A sensor mast of about 13 kg is lowered onto four upright round posts, each 20 mm across with a 0.5 mm chamfer on top, and then held by an M8 screw down into each post. The mast's base is a flat S235 plate, 12 mm thick. We need a guide under it at each screw hole, so that one person can find the posts and a hard side knock can't push the plate off them. Each hole is at least 22 mm from two edges of the plate, and the nearest edge of its central opening is 21 mm away. A jolt of 5 g puts about 160 N sideways on each post. 120 pieces a year.

What guides a post home is simply a short collar, so I saw it from tube and weld it under the plate. It needs no machining.

The bore is 21 mm, half a millimetre clear all round the 20 mm post. Four posts have to enter at once, and the welded plate will not be exact, so a close fit would jam. Friction under the tightened screw holds the 160 N. If a harder knock shifts the plate, the collar's wall stops it after half a millimetre.

An outside diameter of 30 leaves a 4.5 mm wall, thick enough to weld without burning through. It also leaves 6 mm to the plate's nearest edge for the seam. The length of 14 mm lets all four posts engage before the plate sits down, yet it lifts off without tilting. S235 welds readily to the plate, and the two are coated together.

The model, in FreeCAD:

```python
"""Post socket."""

import FreeCAD as App
import Part
from FreeCAD import Vector

POST_SOCKET = (21, 30, 14)

bottom = Vector(0, 0, -POST_SOCKET[2])
collar = Part.makeCylinder(POST_SOCKET[1] / 2, POST_SOCKET[2], bottom)
hole = Part.makeCylinder(POST_SOCKET[0] / 2, POST_SOCKET[2] + 2, bottom - Vector(0, 0, 1))

result = collar.cut(hole)
Part.show(result)
```
